- Front wall of the idle end support of a welding positioner. It carries the bearing on which the work turns.
- Heights are from the floor, widths from the centreline. Turning axis: 1,620 mm high.
- Behind it: a welded box of 12 mm sheet, 1,520 mm wide outside, from the base at 108 mm up to 2,440 mm, with upper corners of 182 mm radius.
- In front: a bearing seat of 1,200 mm diameter with a 560 mm bore, held by twelve M16 screws on a 1,120 mm circle, the first at 15°. Each reaches 25 mm into this part.
- An earth brush, 100 by 70 mm, passes through at 2,120 mm. Its two M8 screws are 70 mm either side.
- Load: 25 kN down, 143 mm ahead of the front face.
- Six a year.

This wall has to bring the bearing load into a thin box without dishing. It is one flat S235 plate, 30 mm thick, cut to the box's outline so that a single weld runs round the edge.

The load tips the bearing with 25 × 0.143 = 3.6 kN m. Over twelve screws on 1,120 mm, the most loaded one takes 4 × 3.6 / (12 × 1.12) = 1.1 kN, which is little for M16. The thickness gives the 25 mm of screw a full thread and keeps the plate stiff between the box walls.

The brush passes through a 106 by 76 mm window, 3 mm clear all round, with its tapped holes beside it. There is a 400 mm hole on the axis, and a 200 mm square window centred 486 mm below it.

The model, in build123d:

```python
"""Tailstock front."""

import math
from collections import namedtuple
from build123d import *

Fold = namedtuple("Fold", "path t r length")  # the middle line of the sheet, its thickness, inner radius and length
Guide = namedtuple("Guide", "w h screw sink block_w block_l height pattern block_screw block_depth")
Gear = namedtuple("Gear", "module teeth width bore key play", defaults=[0.04])  # play: what its teeth are thinned by, in modules
Gearmotor = namedtuple("Gearmotor", "flange t spigot pcd screw case motor length shoulder collar washer")


def ring(pcd, count, start=0.0, centre=(0, 0)):
    return [(centre[0] + pcd / 2 * math.cos(a := math.radians(start + 360 * k / count)), centre[1] + pcd / 2 * math.sin(a)) for k in range(count)]


PLATE, HEAVY, PAD = 12, 30, 20
GUIDE_45 = Guide(45, 38, 12, 17, 86, 139, 70, 60, 10, 18)  # size 45 profile rail and its narrow block
SKIM = 1
TURN_PINION = Gear(6, 24, 46, 55, 16, 0.015)
TURN_GEARMOTOR = Gearmotor(180, 18, 160, 215, 12, 260, 180, 280, 34, 65, 12)  # size 180 planetary reducer and 180 servo
TURN_Z = 1620
STOCK_DEPTH = 700
STOCK_LIFT = PAD + GUIDE_45.height
TAIL_LIFT = STOCK_LIFT - 2 * SKIM
TAIL_SIDE = [(754, 2434), (754, TAIL_LIFT + PAD)]
TAIL_WRAP = Fold([(-x, z) for x, z in TAIL_SIDE[::-1]] + TAIL_SIDE, PLATE, 170, STOCK_DEPTH)
SEAT_SCREWS = ring(1120, 12, 15)
SLEW = Gear(6, 138, 56, 701, 0, 0.015)
TURN_DRIVE = (0, TURN_Z - SLEW.module * (SLEW.teeth + TURN_PINION.teeth) / 2)
BRUSH = (100, 70)
BRUSH_AT = (0, TURN_Z + 500)
CUT = Mode.SUBTRACT
MIDDLE = [(0, 0)]


def outline(points):
    """A face inside the corners (x, y) or (x, y, radius)."""
    ends, edges = [], []
    for before, corner, after in zip(points[-1:] + points[:-1], points, points[1:] + points[:1]):
        here = Vector(*corner[:2])
        if len(corner) == 2:
            ends.append((here, here, None))
            continue
        u, v = (Vector(*before[:2]) - here).normalized(), (Vector(*after[:2]) - here).normalized()
        half = math.acos(u.dot(v)) / 2
        a, b = here + u * (corner[2] / math.tan(half)), here + v * (corner[2] / math.tan(half))
        ends.append((a, b, Edge.make_three_point_arc(a, here + (u + v).normalized() * (corner[2] / math.sin(half) - corner[2]), b)))
    for (_, b, arc), (a, _, _) in zip(ends, ends[1:] + ends[:1]):
        edges += [arc] * bool(arc) + ([Edge.make_line(b, a)] if (a - b).length > 1e-6 else [])
    return Face(Wire(edges))


def oblong(x0, x1, y0, y1, r=0):
    return [(x, y, r) if r else (x, y) for x, y in ((x0, y0), (x1, y0), (x1, y1), (x0, y1))]


def centred(w, h, r=0, centre=(0, 0)):
    return oblong(centre[0] - w / 2, centre[0] + w / 2, centre[1] - h / 2, centre[1] + h / 2, r)


def prism(points, z0, z1, plane=Plane.XY, mode=Mode.ADD):
    extrude(plane.offset(z0) * outline(points), z1 - z0, dir=plane.z_dir, mode=mode)


def windows(outlines, z0, z1, plane=Plane.XY):
    extrude([plane.offset(z0) * outline(points) for points in outlines], z1 - z0, dir=plane.z_dir, mode=CUT)


def discs(d, z0, z1, spots=MIDDLE, plane=Plane.XY, mode=Mode.ADD):
    extrude([plane * Pos(x, y, z0) * Face(Wire.make_circle(d / 2)) for x, y in spots], z1 - z0, dir=plane.z_dir, mode=mode)


def holes(d, z0, z1, spots=MIDDLE, plane=Plane.XY):
    discs(d, z0, z1, spots, plane, CUT)


def skin_of(fold, side):
    """The left (1) or right (-1) surface of a folded sheet, as corners with their radii."""
    path = [Vector(*p) for p in fold.path]
    ways = [(b - a).normalized() for a, b in zip(path, path[1:])]
    points = []
    for here, u, v in zip(path, ways[:1] + ways, ways + ways[-1:]):
        p = here + Vector(-u.Y - v.Y, u.X + v.X) * (side * fold.t / 2 / (1 + u.dot(v)))
        turn = u.cross(v).Z
        points.append((p.X, p.Y) if abs(turn) < 1e-9 else (p.X, p.Y, fold.r + fold.t * (turn * side < 0)))
    return points


def brush_screws(x=0, y=0):
    return [(x - 70, y), (x + 70, y)]


def brush_window(y):
    return centred(BRUSH[0] + 6, BRUSH[1] + 6, 8, (0, y))


wrap = TAIL_WRAP

with BuildPart() as front:
    prism(skin_of(wrap, 1), 0, HEAVY)
    holes(400, 0, HEAVY, [(0, TURN_Z)])
    holes(16, 0, HEAVY, [(x, TURN_Z + y) for x, y in SEAT_SCREWS])
    windows([centred(TURN_GEARMOTOR.flange + 20, TURN_GEARMOTOR.flange + 20, 15, TURN_DRIVE), brush_window(BRUSH_AT[1])], 0, HEAVY)
    holes(8, 0, HEAVY, brush_screws(*BRUSH_AT))

result = front.part
```
